Two of these members tie a vehicle frame together across its width, one at the nose and one behind the drives; four are needed a year. Measured from the member's middle, the side rails' inner faces stand 180 mm to each side, each with an M5 clearance hole on the member's axis. Two inner rails, 20 mm square with an M5 thread in their end, butt against one face at 120 mm to each side. The nose member also holds lift guides on its front face, with M5 fixings 52.5 and 97.5 mm to each side, and a sensor bracket at 25 mm to each side. At 75 mm to each side the guides pull it forward with up to 2.4 kN on a normal floor, and 3.1 kN on a rough one. The floor below is damp, and users move attachments often.

Attachments that move often call for slots, so I take 20 x 20 slotted profile in 6063-T6, sawn to 360 mm to fit between the side rails. The guides and the bracket then need no holes.

The core's 4.2 mm port is tapped M5, 14 mm deep, at both ends for the side rails' screws. At 60 and 300 mm from one end a 5.5 mm hole crosses the bar for the inner rails. A 9 mm counterbore, 6 mm deep, seats the head on the solid core and keeps it below the face, where it can't foul what is mounted there.

Taken as a beam on the inner rails, the member sees 2.4 kN x 45 mm = 108 N m. With a section modulus of about 700 mm³ that is 154 MPa, against a yield of roughly 170. At 3.1 kN the same sum gives about 200 MPa, so the member then relies on the side rails, which I left out. That case is to be tested.

The model, in CadQuery:

```python
"""Drive cross member. It runs along z from one end, so the middle that the brief measures from lies at z = 180. The inner rails butt against its -x face."""

import cadquery as cq

PROFILE = 20
PROFILE_CORNER = 1.5
SLOT = 6.2
LIP = 1.6
CAVITY = 11.2  # width of the groove under its lips
CORE = 8  # square core between the grooves' floors
WEB = 1  # the groove's flank lies this far from the diagonal, along a side
PORT = 4.2  # core hole, tapping size of M5
PORT_THREAD = 14
SINKS = {3: 6, 4: 8, 5: 9}  # counterbores for cap screws
SINK_D = SINKS[5]
CLEAR = {3: 3.4, 4: 4.5, 5: 5.5, 6: 6.6}
FRAME_W = 400
CROSS_L = FRAME_W - 2 * PROFILE
INNER_Y = 120

DRIVE_CROSS_SINKS = [(0, CROSS_L / 2 + y) for y in (-INNER_Y, INNER_Y)]
length = CROSS_L

face, floor, under = PROFILE / 2, CORE / 2, PROFILE / 2 - LIP
flank = [(floor, floor - WEB), (CAVITY / 2 + WEB, CAVITY / 2), (under, CAVITY / 2), (under, SLOT / 2), (face, SLOT / 2)]
groove = (
    cq.Workplane("XY")
    .polyline(flank + [(x, -y) for x, y in reversed(flank)])
    .close()
    .extrude(length)
)

bar = cq.Workplane("XY").rect(PROFILE, PROFILE).extrude(length).edges("|Z").fillet(PROFILE_CORNER)
for turn in (0, 90, 180, 270):
    bar = bar.cut(groove.rotate((0, 0, 0), (0, 0, 1), turn))

bar = bar.faces(">Z").workplane(origin=(0, 0, 0)).hole(PORT)
for end in ("<Z", ">Z"):
    bar = bar.faces(end).workplane(origin=(0, 0, 0)).hole(5, PORT_THREAD)

bar = (
    bar.copyWorkplane(cq.Workplane("YZ", origin=(PROFILE / 2, 0, 0)))
    .pushPoints(DRIVE_CROSS_SINKS)
    .cboreHole(CLEAR[5], SINK_D, (PROFILE - CORE) / 2, PROFILE)
)

result = bar
```
